Two ferrite arc magnets, each 135 degrees round and 34 mm long, are glued into a motor can of 33.38 mm bore and must be pushed against stops in the gap on one side. This part sits in the opposite gap, 45 degrees wide between the magnets' flat edges, and presses them apart round the bore. It goes in by hand from the open end, must keep clear of a 23 mm rotor turning at 6,200 rpm, and may stand at most 1 mm beyond the magnets' ends; the shop will fit 50,000 a year.

A bent wire does this with no tool beyond a wire bender. I use a hairpin of 1.4 mm spring steel with two straight legs 22 mm long, joined by a half circle.

Each leg lies in the corner between the can's bore and a magnet's edge, so the corner itself locates it. The legs' centres are then 11 mm apart. The hairpin is bent wider than this and squeezed together to go in; its own spring holds the magnets against their stops while the glue sets. Being steel, it also clings to the magnets.

The round end goes in first. The wire stays 2.8 mm clear of the rotor, and the whole piece, about 28 mm long, stands only 0.2 mm beyond the magnets at that end.

The model, in OpenSCAD:

```openscad
// Magnet spring.

$fn = 96;

CAN_D = 35.8;
CAN_T = 1.21;  // 18 gauge
MAGNET_ARC = 135;
SPRING_WIRE = 1.4;
SPRING_LEG = 22;
SPRING_GRIP = 0.04;
CAN_BORE = CAN_D - 2 * CAN_T;

SPRING_SEAT = (CAN_BORE - SPRING_WIRE) / 2;
SPRING_R = SPRING_SEAT * sin(90 - MAGNET_ARC / 2 - (SPRING_WIRE / 2 - SPRING_GRIP) / SPRING_SEAT * 180 / PI);

eps = 0.01;

module spring() {
    // Legs, sunk slightly into the bend
    for (y = [-SPRING_R, SPRING_R])
        translate([0, y, -eps])
            cylinder(d = SPRING_WIRE, h = SPRING_LEG + eps);

    // Bend
    rotate([90, 0, 90])
        rotate([0, 0, 180])
            rotate_extrude(angle = 180)
                translate([SPRING_R, 0])
                    circle(d = SPRING_WIRE);
}

spring();
```
